A lifting ram stands on lugs behind the 12 mm rear wall of a pallet truck, with its axis 41 mm from the wall's mid-plane. It pushes down with 21.4 kN at full load and 30.4 kN in an overload, which tries to bend the wall. Two stiffeners on the wall's front face, in line with the lugs at 16 to 28 mm either side of the centre line, are to take that moment down into the floor plate. A horizontal rib, 50 mm deep, crosses the wall with its underside 152 mm above the floor plate's top. Below it, the steered wheel and its gearbox leave 69 mm free in front of the wall. Yearly need: 400.

The overload gives 30.4 kN × 41 mm = 1.25 kN m, or 0.62 kN m for each stiffener. A flat plate standing edgewise on the wall is the simplest section for this, and it needs nothing but a laser cut and welds.

It is 12 mm S355, the same width as the lug behind it, so the force passes straight through the wall. At 45 mm deep its own section modulus is 12 × 45²/6 = 4,050 mm³, which gives 154 MPa even if the wall helps with nothing. That is under half the steel's yield.

The plate is 152 mm high and fills the space between floor and horizontal rib, so it can be welded to both as well as to the wall. It stops 5 mm short of the horizontal rib's edge, which leaves a ledge for that weld, and stays 24 mm clear of the drive.

The model, in build123d:

```python
"""Ram rib.

x = 0 is one side of the plate, not the truck's centre line; y = 0 lies 242 mm behind the wall's front face, and z = 0 is the ground, 61 mm below the floor plate's top.
"""

import math
from build123d import *

BACK_Y = -242  # inner face of the rear wall
FLOOR_Z, FLOOR_T = 46, 15
FLOOR_TOP = FLOOR_Z + FLOOR_T
RIB_T, RIB_DEPTH = 12, 50  # thickness of this rib and the horizontal one; depth of the horizontal one
RAM_FOOT = (-195, 225)


def side(x):
    """Sketch plane with u = y and v = z."""
    return Plane.YZ.offset(x)


def corner(before, at, after):
    """Start, middle and end of the arc that rounds a corner."""
    p = Vector(at[:2])
    if len(at) < 3:
        return [p]
    a, b = (Vector(before[:2]) - p).normalized(), (Vector(after[:2]) - p).normalized()
    half = math.acos(a.dot(b)) / 2
    return [p + a * (at[2] / math.tan(half)), p + (a + b).normalized() * (at[2] / math.sin(half) - at[2]), p + b * (at[2] / math.tan(half))]


def track(points, closed=False):
    """Lines and arcs through the corners."""
    n = len(points)
    turns = [corner(points[k - 1], p if closed or 0 < k < n - 1 else p[:2], points[(k + 1) % n]) for k, p in enumerate(points)]
    edges = []
    for k, turn in enumerate(turns):
        if len(turn) == 3:
            edges.append(Edge.make_three_point_arc(*turn))
        if (closed or k < n - 1) and (turn[-1] - turns[(k + 1) % n][0]).length > 1e-6:
            edges.append(Edge.make_line(turn[-1], turns[(k + 1) % n][0]))
    return Wire(edges)


def sketch(points, plane=Plane.XY):
    turning = sum(a[0] * b[1] - a[1] * b[0] for a, b in zip(points, [*points[1:], points[0]]))
    return Face(track(points if turning > 0 else points[::-1], True)).moved(plane.location)


def rect(u0, u1, v0, v1, r=0):
    return [(u, v, r) if r else (u, v) for u, v in ((u0, v0), (u1, v0), (u1, v1), (u0, v1))]


def pad(points, plane, depth, mode=Mode.ADD):
    extrude(sketch(points, plane), depth, dir=plane.z_dir, mode=mode)


with BuildPart() as rib:
    pad(rect(BACK_Y - RIB_DEPTH + 5, BACK_Y, FLOOR_TOP, RAM_FOOT[1] - RIB_T), side(0), RIB_T)

result = rib.part
```
